In a drilling head, a ball screw pushes a sliding quill from 40 mm beside its axis. This part joins the two and travels with them inside a casting.

Datum: quill axis x = y = 0, y toward the screw.

- Quill tail: 28 mm diameter, between a 32 mm shoulder and a circlip 19.3 mm apart.
- Ball nut at (0, 40): body 28 mm, flange 48 mm, six 5.5 mm holes on a 38 mm circle at 0, 45, 135, 180, 225 and 315 degrees.
- Ball bush at (26, 11): 19 mm outside, circlips 19.3 mm apart.
- Stop pin with an M4 stud at (-21, 22), on the side of the tail's shoulder (upper face, +z); the nut's flange lies on the circlip's side.
- Switch flag on a side face at x = 38: M4 screws at y = 25, 9 mm apart.
- Casting: walls at x = ±29.5 and y = 61.5, with slanting corners of 7 mm; on the right the wall slants out from x = 30 at y = -4 to x = 40 at y = 3 and stays there to y = 33, with a window for the flag at y = 8 to 31. The front is open, but a motor is fitted there later, up to y = -20.5.
- Load: 1,635 N, 4.7 kN peak, reversing.
- 1,500 a year; greased, covered.

Three parallel bores decide how smoothly the quill runs, so I mill the bracket from C45 flat bar and bore all three in one set-up. It is then blackened.

The circlips and the tail's shoulder ask for 19.3 mm thickness. That is also strong enough: at the edge of the quill's bore, beside the ball bush, 47 mm of width remain, with a section of 2,900 mm³. The peak load acts 26 mm away, so 4,700 N x 26 mm gives 42 MPa.

The drives reverse at every hole, so the quill's tail must have no play. A 1.6 mm slit opens its bore to the left, and an M6 screw closes it. The screw enters from the front, where the casting is open, with its head sunk 11 mm.

The outline follows the casting's walls. Threads for nut, stop pin and flag go straight into the steel.

CAD program (CadQuery, mm):

```python
"""Nut bracket."""

import math
import cadquery as cq

SCREW_Y = 40  # spindle axis to ball screw
ROD_AT = (26, 11)  # guide rod
EDGE_BREAK = 0.3
CLEARANCE = {2: 2.4, 4: 4.5, 5: 5.5, 6: 6.6, 8: 9, 10: 11}  # holes for screws, by thread
COUNTERBORE = {4: 8, 6: 11, 8: 15}
PITCH = {2: 0.4, 4: 0.7, 5: 0.8, 6: 1, 8: 1.25, 10: 1.5}
TAIL_SEAT_D = 28
NUT_D = 28
NUT_PCD = 38
NUT_HOLES = [0, 45, 135, 180, 225, 315]
BRACKET_T = 19.3  # lies between the circlips of an LM10UU
BRACKET_PLAN = [(-27, -20), (10, -20), (38, 6), (38, 30.5), (27, 30.5), (27, 50), (18, 59), (-18, 59), (-27, 50)]
BRACKET_R, BRACKET_INNER_R, BRACKET_INNER_CORNER = 2, 7, 4
CLAMP_X, CLAMP_SINK, CLAMP_THREAD, SLIT_W = -20, 11, 14, 1.6
BALL_BUSH = (10, 19, 29)  # LM10UU
BUFFER_AT = (-21, 22)
BUFFER_THREAD = 7.5
FLAG_SCREW_Y, FLAG_SCREW_PITCH, FLAG_THREAD = 25, 9, 7


def polar(radius, angle, centre=(0, 0)):
    return centre[0] + radius * math.cos(math.radians(angle)), centre[1] + radius * math.sin(math.radians(angle))


def blind_hole(d, depth, core):
    """A tapped or reamed hole down from z = 0: its lead-in, size d to depth, then the drill's further way and its point."""
    end = depth + max(2.5 * (d - core), 1.5)
    return (
        cq.Workplane("XZ")
        .polyline([(0, -end - 0.3 * core), (core / 2, -end), (core / 2, -depth), (d / 2, -depth), (d / 2, -EDGE_BREAK), (d / 2 + EDGE_BREAK, 0), (0, 0)])
        .close()
        .revolve(360, (0, 0, 0), (0, 1, 0))
        .val()
    )


def tapped(d, depth):
    return blind_hole(d, depth, round(d - PITCH[d] + 0.01, 1))


def facing(point, way):
    """A place whose z points along way."""
    return cq.Location(cq.Plane(origin=point, normal=way))


RIGHT = (1, 0, 0)
FRONT = (0, -1, 0)

NUT_BOLTS = [polar(NUT_PCD / 2, a, (0, SCREW_Y)) for a in NUT_HOLES]
BRACKET_BORES = [((0, 0), TAIL_SEAT_D), ((0, SCREW_Y), NUT_D), (ROD_AT, BALL_BUSH[1])]
BRACKET_FRONT, BRACKET_RIGHT = BRACKET_PLAN[0][1], max(x for x, _ in BRACKET_PLAN)
BRACKET_RADII = [BRACKET_INNER_R if k == BRACKET_INNER_CORNER else BRACKET_R for k in range(len(BRACKET_PLAN))]
FLAG_SCREW_Z = [(BRACKET_T + k * FLAG_SCREW_PITCH) / 2 for k in (-1, 1)]

bracket = cq.Workplane("XY").polyline(BRACKET_PLAN).close().extrude(BRACKET_T)
for point, radius in zip(BRACKET_PLAN, BRACKET_RADII):
    corner = cq.selectors.NearestToPointSelector((*point, BRACKET_T / 2))
    bracket = bracket.edges("|Z").edges(corner).fillet(radius)

for centre, d in BRACKET_BORES:
    bracket = bracket.faces(">Z").workplane(origin=(0, 0, 0)).pushPoints([centre]).hole(d)
bracket = bracket.edges("%CIRCLE").filter(lambda e: e.radius() > BRACKET_INNER_R + 0.1).chamfer(EDGE_BREAK)

bracket = bracket.faces(">Z").workplane(origin=(0, 0, 0)).pushPoints(NUT_BOLTS).hole(5)
bracket = bracket.cut(tapped(4, BUFFER_THREAD).translate(cq.Vector(*BUFFER_AT, BRACKET_T)))

# the slit and its screw clamp the quill's tail
bracket = bracket.cut(
    cq.Workplane("XY")
    .box(TAIL_SEAT_D / 2 + 2, SLIT_W, BRACKET_T, centered=(True, True, False))
    .translate((CLAMP_X, 0, 0))
)
bracket = (
    bracket.copyWorkplane(cq.Workplane("XZ", origin=(CLAMP_X, BRACKET_FRONT, BRACKET_T / 2)))
    .pushPoints([(0, 0)])
    .cboreHole(CLEARANCE[6], COUNTERBORE[6], CLAMP_SINK, -BRACKET_FRONT)
)
bracket = bracket.cut(tapped(6, CLAMP_THREAD).moved(facing((CLAMP_X, 0, BRACKET_T / 2), FRONT)))

for z in FLAG_SCREW_Z:
    bracket = bracket.cut(tapped(4, FLAG_THREAD).moved(facing((BRACKET_RIGHT, FLAG_SCREW_Y, z), RIGHT)))

result = bracket
```
